Half of a small battery case for a toy, 26 x 45 mm in plan, this part holds a pouch cell and its charge board and must close by hand pressure for good; 600,000 are made a year. Measured from the middle of its outer face, the lid meets it 5 mm up and has four barbs at y = ±11.5 mm, 3.4 mm wide, with their catching faces at 8.65 mm and their tips 11.9 mm from the middle. The 20 x 32 x 7 mm cell is centred at y = -5.1 mm on 0.5 mm tape; the 22.6 mm wide board lies from y = 11.7 to 21.2 mm with its underside 2.6 mm up, carries a lamp at (0, 19.4) mm and an upright USB socket at (-5.4, 19.6) mm that a plug pushes down with up to 20 N, and has the cell's tabs under it from x = 0.6 to 9.6 mm, as far as y = 15 mm.

Closing without screws or glue calls for snaps, and 600,000 a year pay for a mould with slides. I choose injection-moulded ABS with 1.1 mm walls.

Four loops rise from the long sides to 10 mm, each 6.4 mm wide and 1.2 mm thick. They spring out about 0.4 mm over the lid's barbs, which then sit in 3.8 mm wide eyes with 0.15 mm of play above. Two slides in the mould form the eyes. The loops stand on strips sunk 0.3 mm into the sides, so they stay inside the case's 26 mm.

The charge board rests on ledges along both sides and a rib under half of its inner edge. One more rib runs directly under the USB socket, so the plug's push goes into the floor. All of them keep clear of the cell's tabs. A 1.2 mm hole shows the charging lamp.

The model, in build123d:

```python
"""Pack base."""

import functools
import math
from build123d import *

PACK_W = 26
PACK_L = 45
PACK_SEAM = 5
PACK_WALL = 1.1
LOOP_Y = 11.5
LOOP_L = 6.4
LOOP_TOP = 10
LOOP_EYE = (3.8, 6.6, 8.8)
LOOP_IN = 0.3
LOOP_T = 1.2
LOOP_FACE = PACK_W / 2 - LOOP_IN - LOOP_T  # its inner face
CHARGE_LAMP_AT, CHARGE_LAMP_D = (0, 19.4), 1.2
USB_AT = (-5.4, 19.6)
CHARGER_Z = 2.6
CHARGER_W = 22.6
CHARGER_Y = (11.7, 21.2)
BASE = (Align.CENTER, Align.CENTER, Align.MIN)
CUT = Mode.SUBTRACT


def four(x, y):
    return [(x, y), (-x, y), (-x, -y), (x, -y)]


def both_sides(half):
    """Points of the right half, and their mirror images in reverse."""
    return [*half, *[(-x, y) for x, y in reversed(half) if x]]


def pin(d, z0, z1, draft=0.0, mode=Mode.ADD):
    """A round boss or hole at the current locations, d across at z0 and narrowing towards z1."""
    high = abs(z1 - z0)
    radii = (d / 2, d / 2 - high * math.tan(math.radians(draft)))
    with Locations((0, 0, min(z0, z1))):
        if draft:
            Cone(*(radii if z1 > z0 else radii[::-1]), high, align=BASE, mode=mode)
        else:
            Cylinder(d / 2, high, align=BASE, mode=mode)


def pad(w, l, z0, z1, draft=0.0, r=0.0, mode=Mode.ADD):
    """A rectangular boss or pocket at the current locations, w by l at z0 and narrowing towards z1."""
    with BuildPart(mode=Mode.PRIVATE) as prism:
        with BuildSketch(Plane((0, 0, z0), x_dir=(1, 0, 0), z_dir=(0, 0, z1 - z0))):
            RectangleRounded(w, l, r) if r else Rectangle(w, l)
        extrude(amount=abs(z1 - z0), taper=draft)
    add(prism.part, mode=mode)


@functools.cache
def make_pack_base():
    with BuildPart() as base:
        pad(PACK_W, PACK_L, PACK_SEAM, 0, 1, 1)
        chamfer(base.edges().group_by(Axis.Z)[0], 0.3)
        pad(PACK_W - 2 * PACK_WALL, PACK_L - 2 * PACK_WALL, PACK_SEAM, PACK_WALL, 1, 0.3, CUT)
        with Locations(four(LOOP_FACE + PACK_WALL / 2, LOOP_Y)):
            pad(PACK_WALL, LOOP_L + 2 * PACK_WALL, PACK_SEAM, PACK_WALL, -0.5)
        with Locations(four(PACK_W / 2, LOOP_Y)):
            pad(2 * LOOP_IN, LOOP_L, PACK_SEAM, 0, -0.6, mode=CUT)
        with Locations(four(LOOP_FACE + LOOP_T / 2, LOOP_Y)):
            pad(LOOP_T, LOOP_L, PACK_SEAM, LOOP_TOP, 0.5)
            pad(2, LOOP_EYE[0], *LOOP_EYE[1:], mode=CUT)
        with Locations(CHARGE_LAMP_AT):
            pin(CHARGE_LAMP_D, 0, PACK_WALL, mode=CUT)
        # ledges and ribs under the charge board, clear of the cell's tabs
        with Locations(both_sides([(CHARGER_W / 2, PACK_L / 2 - 5.5)])):
            pad(1.6, 10, PACK_WALL, CHARGER_Z)
        with Locations((USB_AT[0], PACK_L / 2 - 3.5)):
            pad(PACK_WALL, 6, PACK_WALL, CHARGER_Z)
        with Locations((-PACK_W / 4, CHARGER_Y[0] - 0.1)):
            pad(PACK_W / 2 - 2, PACK_WALL, PACK_WALL, CHARGER_Z)
    return base.part


result = make_pack_base()
```
